A robot vacuum's dust bin needs a cover that also serves as its handle. Heights are from the bin's rim.

- The rim is 134 × 92.6 mm with 39 mm corners; its wall is 1.2 mm thick.
- At the middle of the front and of the rear, a square lug on the bin is 7 mm wide and about 0.9 mm proud, with its lower edge 6.5 mm down.
- Around the bin, the bay leaves 0.9 mm, and 3.6 mm over a width of 18 mm at each lug.
- The robot's lid bears on the cover's edge, 1.2 mm above the rim. Inside the bin, an inlet stands to 10 mm below the rim.
- The user lifts bin and dirt, about 1 N, by this cover with finger and thumb. That pull must not open it; a thumb at either lug must, with 5 to 10 N.
- Rinsed in water.
- 200,000 a year.

The lift and the release have to be separate actions, and there is no height for a handle. I sink two hollows, 14 × 22 mm and 7 mm deep, into the plate. The 10 mm ridge between them is the grip, and the hollows stay above the inlet.

The plate is 1.2 mm thick, with a 3.5 mm skirt that fits inside the rim with 0.25 mm of room.

At each lug hangs a loop 16 mm wide with a 10 mm window. Its bar springs under the lug by 0.7 mm. Both faces are square, so lifting only pulls them together. A tab below the bar lets a thumb draw it outwards, at an estimated 6 N, to be tested. It reaches 2.7 mm from the bin, inside the bay's 3.6 mm.

PP takes the repeated bending. The windows also let lugs of the mould reach down and form the bars, so no slide is needed.

The model, in FreeCAD:

```python
"""Bin cover. The bin's rim lies at z = 55 and its middle at x = 0, y = -30; +y is the front and +z is up."""

import math
import FreeCAD as App
import Part
from FreeCAD import Vector

SIDES = (-1, 1)
CENTRE = [(0, 0)]


def both(*places):
    """The places, and their mirror images on the left."""
    return [(side * x, y) for x, y in places for side in SIDES]


def lean(height, degrees):
    return height * math.tan(math.radians(degrees))


DRAFT = 0.6
THIN_WALL = 1.2
THRUST_PLAY = 0.1
BIN_Y = -30
BIN_W = 134
BIN_D = 92.6
BIN_CORNER_R = 39
BIN_TOP_Z = 55
LATCH_W, LATCH_WINDOW, LATCH_Z, LATCH_GAP, LATCH_REACH = 16, 10, 48.5, 0.1, 2.7  # the cover's two latches


def oblong(width, depth, place, z, radius=0):
    x, y = width / 2 - radius, depth / 2 - radius
    corners = [Vector(place[0] + i * x, place[1] + j * y, z) for i, j in ((1, 1), (-1, 1), (-1, -1), (1, -1))]
    if not radius:
        return Part.makePolygon(corners + corners[:1])
    arcs = [Part.makeCircle(radius, corner, Vector(0, 0, 1), 90 * i, 90 * i + 90) for i, corner in enumerate(corners)]
    edges = []
    for arc, following in zip(arcs, arcs[1:] + arcs[:1]):
        edges += [arc, Part.makeLine(arc.valueAt(arc.LastParameter), following.valueAt(following.FirstParameter))]
    return Part.Wire(edges)


def drafted(width, depth, z0, z1, places=CENTRE, radius=0, angle=DRAFT):
    """The oblongs at z0, drawn out to z1 and narrowing on the way."""
    inset = lean(abs(z1 - z0), angle)
    end_radius = radius - inset if radius else 0
    return [Part.makeLoft([oblong(width, depth, place, z0, radius),
                           oblong(width - 2 * inset, depth - 2 * inset, place, z1, end_radius)], True, True)
            for place in places]


def paired(profile, width):
    """A profile and its mirror image about the upright axis, each drawn out to a width."""
    points = [Vector(-width / 2, y, z) for y, z in profile]
    solid = Part.Face(Part.makePolygon(points + points[:1])).extrude(Vector(width, 0, 0))
    return solid.fuse(solid.mirror(Vector(0, 0, 0), Vector(0, 1, 0)))


def bin_prism(grow, z0, z1, angle=DRAFT):
    """The bin's outline, grown and drawn out from z0 to z1."""
    return drafted(BIN_W + 2 * grow, BIN_D + 2 * grow, z0, z1, [(0, BIN_Y)], BIN_CORNER_R + grow, angle)[0]


def latch_windows(bottom_z):
    """The opening between each latch's legs, through which the cavity forms its bar and tab."""
    places = [(0, side * (BIN_D / 2 + 2.7)) for side in SIDES]
    return Part.makeCompound(drafted(LATCH_WINDOW, 6, BIN_TOP_Z + THIN_WALL, bottom_z, places, angle=3))


def cover_latches():
    """Each is a loop whose bar springs 0.7 mm under a square lug of the bin. A pull on the cover can't open it; a thumb draws its tab out with 6 N."""
    wall, top_z, bar_z = BIN_D / 2, BIN_TOP_Z + THIN_WALL, LATCH_Z - THRUST_PLAY
    inner, outer = wall + LATCH_GAP, wall + LATCH_GAP + THIN_WALL + 0.1
    ramp = lambda down: (inner + 0.08 + lean(down, 20), bar_z - 1 - down)
    tabs = paired([ramp(0), (outer - 0.2, bar_z), (wall + LATCH_REACH, bar_z - 4.5), (wall + LATCH_REACH - 0.1, bar_z - 5), ramp(4)], LATCH_W)
    tabs = tabs.common(latch_windows(bar_z - 6))
    latches = paired([(wall - 1, top_z), (outer - 0.05, top_z), (outer, BIN_TOP_Z), (outer - 0.1, bar_z - 2.4), ramp(1.4), ramp(0), (inner, BIN_TOP_Z), (wall - 1, BIN_TOP_Z)],
                     2 * LATCH_W)
    upper, lower = [drafted(LATCH_W, 2 * BIN_D, BIN_TOP_Z, end_z, angle=2)[0] for end_z in (top_z, bar_z - 3)]
    latches = latches.common(upper.fuse(lower))
    latches = latches.cut(latch_windows(bar_z))
    return latches.fuse(tabs).removeSplitter()


w, top_z, grips, skirt = THIN_WALL, BIN_TOP_Z + THIN_WALL, both((12, BIN_Y + 12)), -THIN_WALL - 0.25
cover = bin_prism(skirt, BIN_TOP_Z, BIN_TOP_Z - 3.5)
cover = cover.makeChamfer(0.4, [e for e in cover.Edges if e.BoundBox.ZMax < BIN_TOP_Z - 3.4])
cover = cover.cut(bin_prism(skirt - w, BIN_TOP_Z - 3.5, BIN_TOP_Z, 1))
cover = cover.fuse(bin_prism(0, BIN_TOP_Z, top_z, 2)).removeSplitter()
cover = cover.cut(latch_windows(BIN_TOP_Z).translated(Vector(0, BIN_Y, 0)))
cover = cover.fuse(cover_latches().translated(Vector(0, BIN_Y, 0))).removeSplitter()
# Two hollows for finger and thumb
cover = cover.fuse(drafted(14 + 2 * w, 22 + 2 * w, BIN_TOP_Z, top_z - 7 - w, grips, 5 + w, 2)).removeSplitter()
cover = cover.cut(drafted(14, 22, top_z, top_z - 7, grips, 5, 2))

result = cover.removeSplitter()
Part.show(result)
```
